Under a small quadcopter's deck sit a video module and a downward camera. This piece encloses and carries them.

Datum: x forward, y left, z up.

- Close the hull from its cross wall at x = 0.8 forward, below the deck at z = 18. The hull is 42.4 mm wide there, and 50 mm from x = 46.8 to 52; its sides lean in 1.5° downward. Ahead of x = 44.3 keep clear inward of y = ±16.3.
- Deck bosses, 3.4 mm across, end at z = 14.5 at (39, ±12) and (6, ±13), cored for 1.4 mm tapping screws.
- Video module: board 20 × 26 × 1 mm centred on (25, 0), holes at (18, 10.5) and (32, −10.5); gives off 1 W.
- Camera 8.5 mm square at (8, 0), with a 3 mm lens holder, looking down.
- A flat lead and three 0.45 mm wires enter from the front at x = 44, within 12 mm of width.
- Stay above z = 5.
- 200,000 a year, dry use.

The hull's cross wall closes the rear, so a shallow tray, open at the top and rear, is enough. It comes straight out of a two-plate mould, so I choose injection-moulded ABS with 1.2 mm walls. Its underside lies at z = 7.5, above the limit of 5.

Four pillars rise to the deck's bosses. Each ends in a shallow tapered socket that finds its boss, so the cover centres itself before a screw goes in. The screw heads sit deep in 3 mm wells, out of reach of the ground.

The video module stands on two bosses at z = 12.2, clear of the floor, and five 20 × 1.4 mm slots under it let out its heat. A 4.2 mm hole gives the camera its view past the 3 mm lens holder; nothing grips the camera, so it is glued to the floor round the hole. For the leads I cut a notch, 12 mm wide and 1.6 mm deep, in the front rim, so they can be laid in before the cover closes.

The model, in FreeCAD:

```python
"""Belly cover."""

import math
import FreeCAD as App
import Part
from FreeCAD import Vector

WALL, DRAFT, SEAM = 1.2, 1.0, 0.1
PILOT_D = 1.1
CLEAR_D = 1.7
BOSS_D = 3.4
WELL_D = 3.0
TAIL_X = -44.5
DECK_Z, KEEL_Z, BELLY_X, HULL_DRAFT, HORN_X = 18, 7.5, 0.8, 1.5, 52
HAUNCH_Y = 23.9
SCOOP_X, SCOOP_Y = -35.5, 10  # a recess in the hull's tail, behind this cover
HULL_PLAN = [(SCOOP_X, SCOOP_Y - 1, 3), (TAIL_X + 0.1, SCOOP_Y, 1.8), (TAIL_X + 0.1, 19.5, 2), (-41, HAUNCH_Y, 3), (-17.5, HAUNCH_Y, 2),
             (-14.5, 21.2, 2), (43, 21.2, 2), (46.8, 25, 2), (HORN_X, 25, 0), (HORN_X, 16.7, 0), (44.3, 16.3, 0)]
CABLE_NOTCH = (12, 1.6)  # width and depth in the front rim, for the leads
BELLY_SCREWS, FLOW_X, VIDEO_X, VIDEO_Z = ((39, 12), (39, -12), (6, 13), (6, -13)), 8, 25, 12.2
VIDEO_SCREWS = ((VIDEO_X - 7, 10.5), (VIDEO_X + 7, -10.5))
UP, DOWN = Vector(0, 0, 1), Vector(0, 0, -1)


def tan(degrees):
    return math.tan(math.radians(degrees))


def rect(x0, x1, y0, y1):
    return [(x0, y0, 0), (x1, y0, 0), (x1, y1, 0), (x0, y1, 0)]


def both_sides(half):
    """A plan from its half on +y."""
    return [*half, *((x, -y, r) for x, y, r in reversed(half))]


def inset(corners, by):
    """The outline moved inward; a corner is (x, y, radius)."""
    spots = [Vector(x, y, 0) for x, y, _ in corners]
    turn = math.copysign(1, sum(a.cross(b).z for a, b in zip(spots, spots[1:] + spots[:1])))
    moved = []
    for k, (_, _, r) in enumerate(corners):
        a = (spots[k] - spots[k - 1]).normalize()
        b = (spots[(k + 1) % len(spots)] - spots[k]).normalize()
        p = spots[k] + Vector(-a.y - b.y, a.x + b.x, 0) * (turn * by / (1 + a.dot(b)))
        moved.append((p.x, p.y, r and max(r - by * math.copysign(1, turn * a.cross(b).z), 0.2)))
    return moved


def outline(corners, z=0):
    """A closed wire of straights and round corners."""
    spots, runs = [Vector(x, y, z) for x, y, _ in corners], []
    for k, (_, _, r) in enumerate(corners):
        p = spots[k]
        if not r:
            runs.append((p,))
            continue
        a = (spots[k - 1] - p).normalize()
        b = (spots[(k + 1) % len(spots)] - p).normalize()
        half = a.getAngle(b) / 2
        middle = (a + b).normalize()
        runs.append((p + a * (r / math.tan(half)), p + middle * (r / math.sin(half) - r), p + b * (r / math.tan(half))))
    edges = []
    for run, following in zip(runs, runs[1:] + runs[:1]):
        if len(run) == 3:
            edges.append(Part.Arc(*run).toShape())
        edges.append(Part.LineSegment(run[-1], following[0]).toShape())
    return Part.Wire(edges)


def stack(levels):
    """A solid through (height, corners) levels."""
    return Part.makeLoft([outline(corners, z) for z, corners in levels], True, True)


def prism(corners, z0, z1, draft):
    """The outline at z0, narrowing toward z1 by the draft."""
    return stack([(z0, corners), (z1, inset(corners, abs(z1 - z0) * tan(draft)))])


def peg(start, way, d, length, draft=0):
    """A round boss or hole of diameter d at its start, narrowing by the draft."""
    if draft:
        return Part.makeCone(d / 2, d / 2 - length * tan(draft), length, Vector(*start), way)
    return Part.makeCylinder(d / 2, length, Vector(*start), way)


def pilot(start, way, depth):
    """The cored hole for a tapping screw."""
    return peg(start, way, PILOT_D + 0.05, depth, 0.6)


def tub(wall=0):
    """The hull and this cover as one form."""
    def plan(z):
        return inset(both_sides(HULL_PLAN), wall + (DECK_Z - z) * tan(HULL_DRAFT))

    # Toward the keel the flanks draw in, and the recess in the tail flares
    tucks = [2.4 - wall * 0.6 if abs(y) > 18 else -0.8 if abs(y) <= SCOOP_Y else 0 for _, y, _ in both_sides(HULL_PLAN)]
    keel = [(x, y - tuck * math.copysign(1, y), r) for (x, y, r), tuck in zip(plan(KEEL_Z + wall), tucks)]
    knuckle = KEEL_Z + 3 + wall * 0.4
    return stack([(KEEL_Z + wall, keel), (knuckle, plan(knuckle)), (42 + wall, plan(42 + wall))])


def belly_zone(grow=0):
    corners = [(BELLY_X - grow - 0.6, -5), (80, -5), (80, DECK_Z + grow), (BELLY_X - grow, DECK_Z + grow)]
    points = [Vector(x, -40, z) for x, z in corners]
    return Part.Face(Part.makePolygon(points + points[:1])).extrude(Vector(0, 80, 0))


def belly_wells():
    return [peg((*p, DECK_Z - 3.5 - WALL), DOWN, WELL_D, 8, -DRAFT) for p in BELLY_SCREWS]


def cable_notch():
    width, depth = CABLE_NOTCH
    return prism(rect(41, 47, -width / 2, width / 2), DECK_Z - SEAM - depth, DECK_Z + 1, -5)


def vent(x, y, length, width):
    """A round-ended slot through the floor, along x."""
    r = width / 2
    x0, x1 = x - length / 2 + r, x + length / 2 - r
    z = KEEL_Z
    wire = Part.Wire([
        Part.LineSegment(Vector(x0, y - r, z), Vector(x1, y - r, z)).toShape(),
        Part.Arc(Vector(x1, y - r, z), Vector(x1 + r, y, z), Vector(x1, y + r, z)).toShape(),
        Part.LineSegment(Vector(x1, y + r, z), Vector(x0, y + r, z)).toShape(),
        Part.Arc(Vector(x0, y + r, z), Vector(x0 - r, y, z), Vector(x0, y - r, z)).toShape(),
    ])
    return Part.Face(wire).extrude(Vector(0, 0, WALL))


floor = KEEL_Z + WALL
part = tub().cut(tub(WALL)).common(belly_zone(-SEAM)).removeSplitter()

# Pillars, each with a socket that finds its boss under the deck
part = part.fuse([peg((*p, DECK_Z - 2.7), DOWN, WELL_D + 2.5, DECK_Z - 2.7 - floor + 0.3, -DRAFT) for p in BELLY_SCREWS]).removeSplitter()
part = part.cut([cable_notch(), *(peg((*p, DECK_Z - 3.5), UP, BOSS_D + 0.1, 1, -8) for p in BELLY_SCREWS)])
part = part.fuse([peg((*p, VIDEO_Z), DOWN, BOSS_D, VIDEO_Z - floor + 0.3, -DRAFT) for p in VIDEO_SCREWS]).removeSplitter()
part = part.cut([*belly_wells()])
part = part.cut([*(peg((*p, KEEL_Z), UP, CLEAR_D, 10) for p in BELLY_SCREWS), *(pilot((*p, VIDEO_Z), DOWN, 3.5) for p in VIDEO_SCREWS)])

# Flow camera's window, and the video module's vents
window = peg((FLOW_X, 0, KEEL_Z), UP, 2 * 2.1, WALL)
part = part.cut([window, *(vent(VIDEO_X + 1, 3 * k, 20, 1.4) for k in range(-2, 3))])

result = part.removeSplitter()
Part.show(result)
```
